- Sits between an argon valve and the side of a steel column.
- The valve weighs 260 g. Its two fixing holes are 22 mm apart, for M5 screws that pass through its 30 mm body.
- A hose coupling 24 mm across leaves the valve downward, its rim 5 mm from the valve's seat. A spanner needs at least 28 mm between that rim and the column.
- The column's wall is 6 mm thick and tapped M5 at the same spacing.
- The valve's seat is 32 mm wide.
- Indoor workshop air; 60 a year.

The coupling's rim already stands 5 mm off the valve's seat, so 23 mm more would just do. I make the block 25 mm thick: with the valve's 30 mm, a stock M5 × 60 screw then has 5 mm left for the column's 6 mm wall.

One block with two 5.5 mm through holes keeps the pair of screws together and stops the valve from rocking, as it might on two loose tubes. It is 40 × 40 mm, a little wider than the seat.

The load is nothing, so the material can be light and easy to cut. I saw 6061 flat bar to length, drill both holes in a jig and leave it bare. No face needs milling.

The part in OpenSCAD (millimetres):

```openscad
// Valve spacer.

$fn = 96;

eps = 0.01;

CLEAR_5 = 5.5;
VALVE_SPACER_T = 25;
VALVE_SCREWS = [[-11, 0, 0], [11, 0, 0]];
SIDE = 40;

module drilled(points, d, depth) {
    for (p = points)
        translate(p - [0, 0, eps])
            cylinder(d = d, h = depth + 2 * eps);
}

difference() {
    translate([-SIDE / 2, -SIDE / 2, 0])
        cube([SIDE, SIDE, VALVE_SPACER_T]);
    drilled(VALVE_SCREWS, CLEAR_5, VALVE_SPACER_T);
}
```
